Hold two lead batteries against a flat back plate on a swinging pendulum. Each weighs 6.3 kg and measures 181 mm wide, 167 mm high and 77 mm deep; they stand side by side on 4 mm of compressed sponge. From the middle of the pair, the plate has M5 studs 99.5 mm up, at 73.5 and 107.5 mm to each side, and 99.5 mm down, at 25 and 73.5 mm to each side. Terminals on top, 18.5 and 162.5 mm to each side, must stay free. A socket sits above the middle of the right-hand battery, on two M5 studs 44 mm apart, one behind the other, with their middle 48 mm from the plate. A cover needs four fixings in front, 130 mm to each side of the pair's middle and 55 mm up and down. Landings reach 8 g in any direction. Two are needed a year.

At 8 g the pair pushes with 12.6 × 9.81 × 8 = 990 N, in any direction, so the batteries have to be enclosed on every side without hiding their terminals. One sheet of 2 mm 5052, laser-cut and folded, gives floor, front, two top straps and two end tabs.

The inside depth is 81 mm: battery plus sponge, so tightening the nuts squeezes the pair against the plate. Height and width have 2 mm of play on each side for thin sponge pads, as batteries vary.

The straps are 60 mm wide and stand over the middle of each battery, between its terminals. The floor is 241 mm wide. Eight holes take the studs. The front has four 7.1 mm holes for clinched standoffs that carry the cover, and one strap has two 5 mm holes for the clinched studs that carry the socket.

The end tabs, and the strips of the front that carry them, are 140 mm high for the sake of a sideways landing. The pair then pushes with 990 N on one tab, about 16 mm from its fold: 990 × 16 / (140 × 2² / 6) = 170 MPa, and 5052-H32 yields at about 193 MPa. Tabs 90 mm high would reach 264 MPa.

This counts on sponge pads as long as the tabs are high. Their designer is asked for pads of 140 × 24 mm, 3 mm thick, inside the tabs, in place of 56 mm ones. With the short pads only about 56 + 2 × 16 = 88 mm of the fold would carry the push, however high the tab, and would reach 270 MPa.

CAD program (CadQuery, mm):

```python
"""Battery tray."""

import cadquery as cq

BATTERY = (181, 167, 77)
PAD_T = 4
BATTERY_X = BATTERY[0] / 2
TRAY_T, TRAY_BEND, TRAY_FLANGE, TRAY_W, STRAP_W, TRAY_TAB, TRAY_PLAY = 2, 2, 21, 300, 60, (140, 30), 2  # a tab's height carries a sideways landing, over a pad just as long
PACK_SOCKET_Z = 48
PACK_SOCKET_EARS = 44
CLEAR = {3: 3.4, 4: 4.5, 5: 5.5, 6: 6.6, 8: 9}


def pair(x, y):
    return [(-x, y), (x, y)]


def corners(x, y, middle=0):
    return pair(x, middle + y) + pair(x, middle - y)[::-1]


TRAY_HALF = BATTERY[1] / 2 + TRAY_PLAY
TRAY_SCREW_Y = TRAY_HALF + TRAY_FLANGE - 7
TRAY_SCREW_AT = [(x, TRAY_SCREW_Y) for s in (-1, 1) for x in (s * BATTERY_X - 17, s * BATTERY_X + 17)] + [(x, -TRAY_SCREW_Y) for x in (-BATTERY_X + 17, -25, 25, BATTERY_X - 17)]

TRAY_H = PAD_T + BATTERY[2]
TRAY_END = BATTERY_X + BATTERY[0] / 2 + TRAY_PLAY
TRAY_POST_AT = corners(130, 55)
CLINCH_D, STUD_D = 7.1, 5
STRAP = cq.Plane((BATTERY_X, TRAY_HALF + TRAY_T, PACK_SOCKET_Z), (-1, 0, 0), (0, 1, 0))
PACK_SOCKET_SCREW_AT = [(0, s * PACK_SOCKET_EARS / 2) for s in (1, -1)]


def make_battery_tray():
    """Floor, front, two straps and two end tabs in one sheet; it squeezes two batteries against the plate. Drawn on its back: z = 0 is the plate's face, y points up, and the origin is the middle of the pair."""
    front = TRAY_H + TRAY_T
    side, flange = TRAY_HALF + TRAY_T, TRAY_HALF + TRAY_FLANGE
    hat = (
        cq.Workplane("YZ", origin=(-TRAY_W / 2, 0, 0))
        .polyline([
            (-flange, 0), (-TRAY_HALF, 0), (-TRAY_HALF, TRAY_H), (TRAY_HALF, TRAY_H), (TRAY_HALF, 0), (flange, 0),
            (flange, TRAY_T), (side, TRAY_T), (side, front), (-side, front), (-side, TRAY_T), (-flange, TRAY_T),
        ])
        .close()
        .extrude(TRAY_W)
        .edges("|X and (not (<Z or >Z or <Y or >Y))").fillet(TRAY_BEND)
        .edges("|X and (<Z or >Z) and (not (<Y or >Y))").fillet(TRAY_BEND + TRAY_T)
    )
    end, tip = TRAY_END + TRAY_T, TRAY_H - TRAY_TAB[1]
    tabs = (
        cq.Workplane("XZ", origin=(0, TRAY_TAB[0] / 2, 0))
        .polyline([
            (-end, tip), (-TRAY_END, tip), (-TRAY_END, TRAY_H), (TRAY_END, TRAY_H),
            (TRAY_END, tip), (end, tip), (end, front), (-end, front),
        ])
        .close()
        .extrude(TRAY_TAB[0])
        .edges("|Y and (not (<Z or >Z))").fillet(TRAY_BEND)
        .edges("|Y and >Z").fillet(TRAY_BEND + TRAY_T)
    )
    return (
        hat.cut(tray_notches())
        .union(tabs)
        .copyWorkplane(cq.Workplane("XY", origin=(0, 0, TRAY_T)))
        .pushPoints(TRAY_SCREW_AT).hole(CLEAR[5], TRAY_T)
        .copyWorkplane(cq.Workplane("XY", origin=(0, 0, front)))
        .pushPoints(TRAY_POST_AT).hole(CLINCH_D, TRAY_T)
        .copyWorkplane(cq.Workplane(STRAP))
        .pushPoints(PACK_SOCKET_SCREW_AT).hole(STUD_D, TRAY_T)
    )


def tray_notches():
    """What is cut away beside the two straps, for the terminals, and beside the foot."""
    height = TRAY_H + TRAY_T
    straps = cq.Workplane("XY").pushPoints(pair(BATTERY_X, TRAY_HALF)).rect(STRAP_W, 100).extrude(height)
    foot = cq.Workplane("XY").center(0, -TRAY_HALF).rect(2 * BATTERY_X + STRAP_W, 100).extrude(height)
    return (
        cq.Workplane("XY")
        .pushPoints([(0, s * (TRAY_HALF - 8 + 50 / 2)) for s in (1, -1)])
        .rect(TRAY_W + 2, 50)
        .extrude(height)
        .cut(straps)
        .cut(foot)
    )


result = make_battery_tray()
```
